The valve block of a subsea arm is bolted over a window in the wall of an oil-filled housing, with its valves reaching inside. A seal is needed round that window. All sizes are from the window's centre.

- Window: 136 x 66 mm, with 6 mm corner radii, in a flat wall.
- Groove in the valve block's face: 1.6 mm deep, from 140 x 70 mm with 8 mm radii to 148 x 78 mm with 12 mm radii.
- The faces meet metal to metal when the screws are tight.
- Pressure: oil inside at 0.3 bar over the sea, 1 bar in a leak test.
- No motion; oil on one side, salt water on the other.
- The block comes off for valve service, so a new seal must be cheap to keep in stock. Ten arms are built a year.

Ten seals a year rule out a moulding tool, and a closed loop without a glued joint is safer than cord. The seal is laser-cut in one piece from 2 mm nitrile sheet, which withstands the oil and the sea.

The loop follows the middle of the groove. It measures 141.4 x 71.4 mm inside and 146.6 x 76.6 mm outside, with corner radii of 8.7 and 11.3 mm. The strip is thus 2.6 mm wide everywhere, with 0.7 mm free on either side when it is laid in.

Closing the joint presses it from 2 to 1.6 mm, a fifth of its height. It then spreads to about 2 x 2.6 / 1.6 = 3.25 mm, still less than the 4 mm groove. The screws therefore clamp metal on metal and don't have to crush trapped rubber. The rounded corners let the strip lie flat without folding.

The part in CadQuery (millimetres):

```python
"""Window seal, flat on z = 0. The window's centre lies at x = 0, y = 142 (WINDOW_Z)."""

import cadquery as cq

GASKET = 2
WINDOW = (136, 66)
WINDOW_Z = 142


def opening(size, z, rim=0):
    return (
        cq.Workplane("XY", origin=(0, z, 0))
        .rect(size[0] + 2 * rim, size[1] + 2 * rim)
        .extrude(GASKET)
        .edges("|Z")
        .fillet(6 + rim)
    )


def track_round(size, z, width):
    """Of the seal round an opening."""
    return opening(size, z, 4 + width / 2).cut(opening(size, z, 4 - width / 2))


seal = track_round(WINDOW, WINDOW_Z, 2.6)

result = seal
```
